A removable tank on a cleaning robot connects to its air ducts simply by being set down. At each of two ports a seal has to bridge the gap. Heights are from the top of the steel deck under the tank.

- The deck has a 28 mm hole at each port.
- Straight above it hangs the end of a plastic pipe in the tank, 32 mm outside and 28 mm inside, with its edge at about 5 mm. The tank stands on rubber pads, so this height varies a little.
- The tank has about 1 mm of play sideways and comes down from above every day.
- Suction up to 15 kPa, damp air, dirty water, detergent.
- The seal stays on the deck when the tank is lifted.
- 2,400 a year.

A flat gasket under the pipe's edge would depend on the tank's exact height. This seal works inside the bore instead, so a little more or less height only moves the contact line.

It is a moulded EPDM sleeve, which stands water and detergent. A foot of 40 mm diameter, 2.5 mm thick, is bonded round the hole and stays under the tank's floor. The neck is about 27.5 mm wide, so it enters the 28 mm bore freely. At 17 to 18 mm up, a bead of 29 mm is squeezed by 0.5 mm all round. Above the bead the sleeve tapers to 24 mm at its 24 mm high tip, which finds the pipe despite the sideways play.

The air passage is 22 mm at its narrowest. The bead is an undercut, but soft rubber can be stripped from the cavity.

CAD program (build123d, mm):

```python
"""Port seal. Its bead seals in the pipe's bore, 12 above the tank's floor, whatever the floor's height."""

from build123d import *

PLUG_GRIP = 0.5
PIPE_D = 32
PIPE_WALL = 2


def outline(corners):
    """A face from (u, v) or (u, v, corner radius)."""
    face = Face(Wire.make_polygon([c[:2] for c in corners]))
    for u, v, radius in (c for c in corners if len(c) == 3):
        face = face.fillet_2d(radius, [face.vertices().sort_by_distance((u, v, 0))[0]])
    return face if face.normal_at().Z > 0 else -face


def section(*points):
    """The half section of a round piece, as (radius, z)."""
    return Plane.XZ * outline(points)


PORT_SEAL = [(11.3, 0), (20, 0), (20, 2.5), (13.8, 2.5), (13.6, 15), (PIPE_D / 2 - PIPE_WALL + PLUG_GRIP, 17), (PIPE_D / 2 - PIPE_WALL + PLUG_GRIP, 18), (12, 24), (11, 24)]

with BuildPart() as seal:
    revolve(section(*PORT_SEAL), Axis.Z)

result = seal.part
```
